This piece closes the lever side of a sheet hood over a punch press's toothed sector, to keep fingers out of the teeth, and fixes that side of the hood to the frame; it bears no working load, stands in a dry, dusty shop, and 200 are needed a year. Seen from the side and measured from the sector's axis, the 2 mm hood's inner face follows a 40 mm radius, climbs at 42° to a rounded peak 77 mm back and 95 mm up, then falls at 55° and at 20° to its end, 156 mm back and 18 mm up. Measured from the middle plane, the sector's face is at 25 mm, the frame's cheek begins at 30 mm, a 58 mm spacer round the axis fills the gap between them, and the pinion shaft, 30 mm across here, lies 132 mm back and 10 mm down; an M6 thread waits in the frame's top, 65 mm back, 3 mm up and 44 mm out.

A flat plate has to fill the hood's outline in the 5 mm between sector and cheek, and something must reach out to the screw. I cut both from one piece of 2 mm DC01 and bend it once. The sheet matches the hood's thickness, which suits a welded corner seam.

The plate lies from 27.5 to 29.5 mm off the middle plane. That leaves 2.5 mm to the moving sector and 0.5 mm to the cheek.

Its edge follows the hood's inner face. A 30 mm radius clears the spacer by 1 mm, and a shallow arc in the lower edge passes over the pinion shaft. Both cuts are open below, so the finished guard goes on from above. It is held 3 mm forward until the last 5 mm, because the hood's front edge curls in below the axis to 28.8 mm ahead of it, and would catch the spacer by 0.2 mm on a straight drop.

The tab is 36 mm wide and turns outward onto the frame's top, with a 6.6 mm hole for the screw. The screw's head, 10 mm across, stands 9.5 mm clear of the plate.

The part in FreeCAD (millimetres):

```python
"""Guard side near. The origin lies on the sector's axis in the middle plane; X points back, Y up and Z out toward the lever side."""

import math

import FreeCAD as App
import Part
from FreeCAD import Vector

CLEAR = {6: 6.6, 8: 9, 10: 11, 12: 13.5, 16: 17.5}  # ISO 273 holes
RAM_X = -195
FULCRUM_X, FULCRUM_Z = RAM_X - 8, 1114
MODULE = 3
PINION_TEETH = 12
SECTOR_TEETH = 76
GEAR_CENTRES, MESH_ANGLE = MODULE * (PINION_TEETH + SECTOR_TEETH) / 2, -4.5
TOP_Z = 1117
BOSS_R = 42
CHEEK_Y = 30
GUARD_T, GUARD_Y, GUARD_FROM, GUARD_WRAP = 2, CHEEK_Y - 0.5, 224, 138
GUARD_RUNS = [(7, 46, 2), (78, -97, 10), (76, 35, 2)]  # straight, then bend angle and inside radius
GUARD_TAIL = 26
GUARD_SCREW_X, GUARD_SCREW_Y, GUARD_TAB_W, GUARD_TAB_Y = -138, 44, 36, 54
SECTOR_HUB_R = 26
SPACER_D = 58
Y = Vector(0, 1, 0)


def polar(r, angle):
    a = math.radians(angle)
    return Vector(r * math.cos(a), r * math.sin(a), 0)


def bend(start, heading, radius, angle):
    """An arc that leaves start along heading and turns by angle, and its end."""
    side = math.copysign(90, angle)
    centre = start + polar(radius, heading + side)
    middle = centre + polar(radius, heading - side + angle / 2)
    end = centre + polar(radius, heading - side + angle)
    return Part.Arc(start, middle, end).toShape(), end


def guard_line(inset):
    """The hood's section about the fulcrum, inset from its outer face."""
    start = polar(BOSS_R - inset, GUARD_FROM)
    heading = GUARD_FROM - 90
    arc, last = bend(start, heading, BOSS_R - inset, -GUARD_WRAP)
    heading -= GUARD_WRAP
    edges = [arc]
    for length, angle, radius in GUARD_RUNS:
        corner = last + polar(length, heading)
        edges.append(Part.makeLine(last, corner))
        arc, last = bend(corner, heading, radius + (inset if angle > 0 else GUARD_T - inset), angle)
        edges.append(arc)
        heading += angle
    end = last + polar(GUARD_TAIL, heading)
    edges.append(Part.makeLine(last, end))
    return edges, start, end


line, start, end = guard_line(GUARD_T)
sole, tab_x = TOP_Z - FULCRUM_Z, GUARD_SCREW_X - FULCRUM_X
foot = sole + 3 * GUARD_T
base = Vector(0, 0, GUARD_Y - GUARD_T)

corner = Vector(end.x, start.y, 0)
outline = Part.Wire(line + [Part.makeLine(end, corner), Part.makeLine(corner, start)])
plate = Part.Face(outline).extrude(Vector(0, 0, GUARD_T))
plate.translate(base)
below = Part.makeBox(end.x + 2 * BOSS_R, foot + BOSS_R, GUARD_T, base + Vector(-BOSS_R, -BOSS_R, 0))
spacer = Part.makeCylinder(SPACER_D / 2 + 1, GUARD_T, base)  # round the spacer
pinion = Part.makeCylinder(SECTOR_HUB_R, GUARD_T, base + polar(GEAR_CENTRES, MESH_ANGLE))  # round the pinion
plate = plate.cut(below).cut(spacer).cut(pinion)


def tab_point(y, z):
    return Vector(tab_x - GUARD_TAB_W / 2, y, z)


# both radii of the tab's bend share one centre
bend_y, bend_z = sole + 2 * GUARD_T, GUARD_Y + GUARD_T
outer, inner = 2 * GUARD_T * math.sqrt(0.5), GUARD_T * math.sqrt(0.5)
tab = Part.Wire([
    Part.makeLine(tab_point(bend_y, GUARD_Y - GUARD_T), tab_point(foot, GUARD_Y - GUARD_T)),
    Part.makeLine(tab_point(foot, GUARD_Y - GUARD_T), tab_point(foot, GUARD_Y)),
    Part.makeLine(tab_point(foot, GUARD_Y), tab_point(bend_y, GUARD_Y)),
    Part.Arc(tab_point(bend_y, GUARD_Y), tab_point(bend_y - inner, bend_z - inner),
             tab_point(sole + GUARD_T, bend_z)).toShape(),
    Part.makeLine(tab_point(sole + GUARD_T, bend_z), tab_point(sole + GUARD_T, GUARD_TAB_Y)),
    Part.makeLine(tab_point(sole + GUARD_T, GUARD_TAB_Y), tab_point(sole, GUARD_TAB_Y)),
    Part.makeLine(tab_point(sole, GUARD_TAB_Y), tab_point(sole, bend_z)),
    Part.Arc(tab_point(sole, bend_z), tab_point(bend_y - outer, bend_z - outer),
             tab_point(bend_y, GUARD_Y - GUARD_T)).toShape(),
])
tab = Part.Face(tab).extrude(Vector(GUARD_TAB_W, 0, 0))

side = plate.fuse(tab).removeSplitter()
side = side.cut(Part.makeCylinder(CLEAR[6] / 2, GUARD_T, Vector(tab_x, sole, GUARD_SCREW_Y), Y))

result = side
Part.show(result)
```
